- Shelf half-way up a robot's tower, for a cordless keyboard and small trial equipment.
- Datum: shelf centre, x right, y forward.
- Four 20 x 20 posts at (±42.5, −170) and (±42.5, 85) run on 226 mm above the shelf. They may lean or twist by about 1 mm. The shelf comes down over them from the top.
- Four angles on the posts carry it from below, with M5 bolts at (±42.5, −144) and (±42.5, 59).
- The keyboard's rubber feet reach 187 mm from the datum; its ends may overhang.
- Monitor leads may need to pass at (0, −110), through a 30 mm grommet.
- Load: 100 N, 10 mm inside the rim.
- Room: a 440 mm circle. Dry indoor air.
- 50 a year.

A 400 mm disc holds the keyboard's feet with 13 mm to spare. I cut it by laser from 3 mm 5052. With 100 N near the side rim, the lever to the post line is about 148 mm. Across the windows and bolt holes that gives 14,750 / (334 x 1.5) = 29 MPa, which is low for this sheet.

The posts pass through 23 mm square windows, so there is 1.5 mm on each side and the shelf slides down even if a post leans. The windows locate nothing; the four 5.5 mm bolt holes do. The rear windows leave about 11 mm of metal to the rim.

A 30 mm hole takes the grommet. Nine 4.5 mm holes on a 20 mm grid near the front let users bolt on trial equipment, and there are two more beside the rear posts. Rim, windows and these open holes get a 0.4 mm chamfer on both faces before anodising.

The part in CadQuery (millimetres):

```python
"""Middle deck."""

import math
import cadquery as cq

CLEAR = {2: 2.4, 3: 3.4, 4: 4.5, 5: 5.5, 6: 6.6}
DECK_D = 400
DECK_T = 3
EDGE_BREAK = 0.4  # chamfer on both faces, round the rims and the openings that no screw or rubber covers
CABLE_HOLE = 30
UPPER_WAY = (0, -110)
UPPER_SPARES = [(x, y) for x in (-20, 0, 20) for y in (80, 100, 120)]
POST = 20
POST_R = 1.5
POST_WINDOW = 23  # passes posts that lean or twist a little; the angles place the middle deck
TOWER_X, TOWER_REAR, TOWER_FRONT = 42.5, -170, 85
TOWER_POSTS = [(s * TOWER_X, y) for y in (TOWER_REAR, TOWER_FRONT) for s in (-1, 1)]
REAR_POST, SIDE_POST = (68, -176), (154, 38)
FRONT_POST = (30, 182)
BASE_POSTS = [(s * x, y) for x, y in (REAR_POST, SIDE_POST, FRONT_POST) for s in (-1, 1)]
ANGLE_HOLE = 16
SHELF_BOLTS = [(x, y - math.copysign(POST / 2 + ANGLE_HOLE, y)) for x, y in TOWER_POSTS]
UPPER_EMPTY = UPPER_SPARES + BASE_POSTS[:2]

windows = (
    cq.Sketch()
    .push(TOWER_POSTS)
    .rect(POST_WINDOW, POST_WINDOW)
    .reset()
    .vertices()
    .fillet(POST_R)
)

# the disc with its post windows and its eleven open 4.5 mm holes, all with broken edges
deck = (
    cq.Workplane("XY")
    .circle(DECK_D / 2)
    .extrude(DECK_T)
    .faces(">Z")
    .workplane()
    .placeSketch(windows)
    .cutBlind(-DECK_T)
    .pushPoints(UPPER_EMPTY)
    .hole(CLEAR[4])
    .faces("|Z")
    .edges()
    .chamfer(EDGE_BREAK)
)

# the grommet hole and the shelf bolts keep sharp edges
result = (
    deck.pushPoints([UPPER_WAY])
    .hole(CABLE_HOLE)
    .pushPoints(SHELF_BOLTS)
    .hole(CLEAR[5])
)
```
